The front lens of a children's telescope needs a holder that joins it to the tube and keeps fingers and side light off it. Positions run forward from the tube's front end.

- The tube is 32 mm outside.
- A baffle's flange, 31.5 mm across, lies on the tube's end from 0 to 1.5 mm.
- The glass lens is 31.5 mm across. Its flat back is at 1.5 mm and its edge is 5.5 mm thick; the curved front bulges 1.2 mm further.
- At least 30 mm of the lens must stay clear.
- Lens and flange must be held without rattle, and the lens centred within about 0.1 mm.
- Children will handle this end, indoors.
- 50,000 a year at low cost.

The lens gets a seat of its own, 31.65 mm at the shoulder, which centres it in the cell within 0.075 mm. The looser fit over the tube would add 0.11 mm, and the lens could then sit about 0.18 mm off the tube's axis, not the 0.1 mm asked. So three narrow ribs along the tube's seat centre the cell on the tube. At the tube's end their crests lie on a 31.9 mm circle: each presses on the tube by 0.05 mm, and even a tube 0.1 mm under size has no play there. That leaves only the lens's own 0.075 mm. The shoulder is open for 30 mm and bears on the lens's outer 0.75 mm. Pushed home, it closes lens and flange onto the tube's end; glue over an 11 mm lap then holds the cell there, with no retaining ring.

Ahead of the shoulder, a shade 6 mm long opens from 30 to 32.5 mm. The lens bulges only 1.2 mm, so it stays 4.8 mm behind the rim. That keeps it off a table, but a fingertip poked into the mouth still reaches it. To keep fingers off between uses, a push-on cap of soft polyethylene, 35.3 mm inside and 8 mm deep, is asked of the lead engineer as a further piece; it grips the 35.5 mm front end. With the cap off for viewing, the lens is still within reach; to prevent that too, the shade would have to be longer than a child's finger. Whether the telescope may grow so long is for the lead engineer to decide.

It is moulded in black ABS along its axis. Every inner step faces the rear, so one core forms the tube's seat and the lens's seat, and the cavity forms the outside and the shade. The outside is 36 mm at the rear, which leaves walls of 1.8 mm round the tube, 2 mm round the lens, and 2.8 mm narrowing to 1.5 mm round the shade. A short lead-in guides the lens from the wider tube seat into its own.

The model, in OpenSCAD:

```openscad
/*
Objective cell. The lens has a seat of its own; the cell is glued on when its shoulder has closed lens and baffle onto the tube's end.
Its origin is on the axis at the cell's rear edge, 11 mm behind the tube's front end; z runs forward.
*/

$fn = 96;

DRAFT = 1;
SEAT_DRAFT = 0.6;
LEAD_IN = 0.7;
GLUE = 0.2;  // play of a glued seat at its tight end
TUBE_D = 32;
LAP = 11;  // length of tube inside the cell
// the ribs that centre the cell on the tube: the circle of their crests at the tube's end, and their width
RIB_D = 31.9;
RIB_W = 0.6;
CELL_D = 36;
CELL_L = 24;
SHADE_L = 6;
SHADE_D = 32.5;
APERTURE = 30;
LENS_D = 31.5;
LENS_EDGE = 5.5;
LENS_PLAY = 0.15;  // in its seat
FILLET = 0.75;  // both edges of the front face

// How far a drafted face moves over this length.
function lean(length, angle = SEAT_DRAFT) = length * tan(angle);

// Arc that rounds a corner between two faces whose outward normals point at angles a and b.
function fillet(corner, r, a, b, steps = $fn / 4) =
    let (
        middle = (a + b) / 2,
        centre = corner - r / cos((b - a) / 2) * [cos(middle), sin(middle)]
    )
    [for (i = [0:steps]) let (t = a + (b - a) * i / steps) centre + r * [cos(t), sin(t)]];

shoulder = CELL_L - SHADE_L;
front = CELL_D / 2 - lean(CELL_L);
seat = (TUBE_D + GLUE) / 2;
lens_seat = (LENS_D + LENS_PLAY) / 2;
back = shoulder - LENS_EDGE;
shade_angle = atan((SHADE_D - APERTURE) / 2 / SHADE_L);

module cell() {
    rotate_extrude()
        polygon(concat(
            [[seat + lean(back), 0], [CELL_D / 2, 0]],
            fillet([front, CELL_L], FILLET, SEAT_DRAFT, 90),
            fillet([SHADE_D / 2, CELL_L], FILLET, 90, 180 - shade_angle),
            [
                [APERTURE / 2, shoulder],
                [lens_seat, shoulder],
                [lens_seat + lean(LENS_EDGE, DRAFT), back],
                [seat, back - LEAD_IN]
            ]
        ));
}

// the ribs are drafted like the seat and run into the lead-in, so that the core still draws out to the rear
module rib() {
    rotate([90, 0, 0])
        linear_extrude(RIB_W, center = true)
            polygon([
                [RIB_D / 2 + lean(LAP), 0],
                [seat + 1, 0],
                [seat + 1, back],
                [RIB_D / 2 - lean(back - LAP), back]
            ]);
}

union() {
    cell();
    for (angle = [60, 180, 300])
        rotate(angle) rib();
}
```
